A safety laser scanner watches the ground behind a tracked machine. This piece hangs it under the deck's tail.

- Datum: the underside of the deck's steel floor plate, to which the piece is joined permanently.
- The scanner weighs 1.2 kg and stands against a vertical face. Its rear socket, 15 mm in diameter, lies 108 mm below the datum and must pass through with its plug.
- Four M6 threads in the scanner lie 40 mm to each side of the socket, two 10 mm above it and two 26 mm below.
- The beam sweeps level, 208 mm below the datum, and nothing may enter that plane.
- A knock of 500 N at the beam's height must not bend the piece.
- Outdoors, with dust and stones. 40 a year.

One flat plate can meet the floor edge-on and give the scanner its vertical face, so there is nothing to fold. It is laser cut from 6 mm S355, welded along its top edge and painted with the deck.

The knock decides the outline. At the weld, 500 N × 208 mm is 104 N m. A root 180 mm wide and 6 mm thick has a section modulus of 1080 mm³, so the stress is 96 MPa. Lower down the moment falls, and the plate tapers to 110 mm.

It ends 148 mm below the floor, which supports the lower screws and stays 60 mm above the beam. The lower corners are rounded to 10 mm.

A 24 mm hole passes the socket with 4.5 mm of room all round. The four screw holes are 6.6 mm, clearance for M6, since the threads are in the scanner.

The part in OpenSCAD (millimetres):

```openscad
// Scanner bracket. y is the height above the ground, and the underside of the floor plate lies at y = 868; the scanner stands against the face at z = 6.

$fn = 96;
eps = 0.01;

CLEAR_M6 = 6.6;

function corners(dx, dy, at = [0, 0]) =
    [for (i = [-1, 1], j = [-1, 1]) at + [i * dx / 2, j * dy / 2]];

DECK_Z = 880;
FLOOR_PLATE = 12;
SKIRT_T = 6;
DECK_UNDER = DECK_Z - FLOOR_PLATE;
TAIL_GUARD = [1050, 760];
GUARD_SCREWS = corners(80, 36, [0, -8]);
GUARD_HOLE = 24;

low = TAIL_GUARD[1] - 40;
low_x = 55;
top_x = 90;
corner_r = 10;

module holes(spots, d, depth) {
    for (p = spots)
        translate([p[0], p[1], -eps])
            cylinder(d = d, h = depth + 2 * eps);
}

// A symmetric plate, wider at the top, with its two lower corners rounded.
module outline() {
    lean = atan((top_x - low_x) / (DECK_UNDER - low));
    turn = 90 - lean;
    centre = [low_x - corner_r * tan(turn / 2), low + corner_r];
    steps = 24;
    arc = [for (i = [0:steps])
        let (a = -90 + turn * i / steps)
        centre + corner_r * [cos(a), sin(a)]];

    hull()
        for (side = [0, 1])
            mirror([side, 0])
                polygon(concat(arc, [[top_x, DECK_UNDER]]));
}

module guard_holes(x, z, thickness) {
    holes([[x, z]], GUARD_HOLE, thickness);
    holes([for (s = GUARD_SCREWS) [x, z] + s], CLEAR_M6, thickness);
}

difference() {
    linear_extrude(SKIRT_T) outline();
    guard_holes(0, TAIL_GUARD[1], SKIRT_T);
}
```
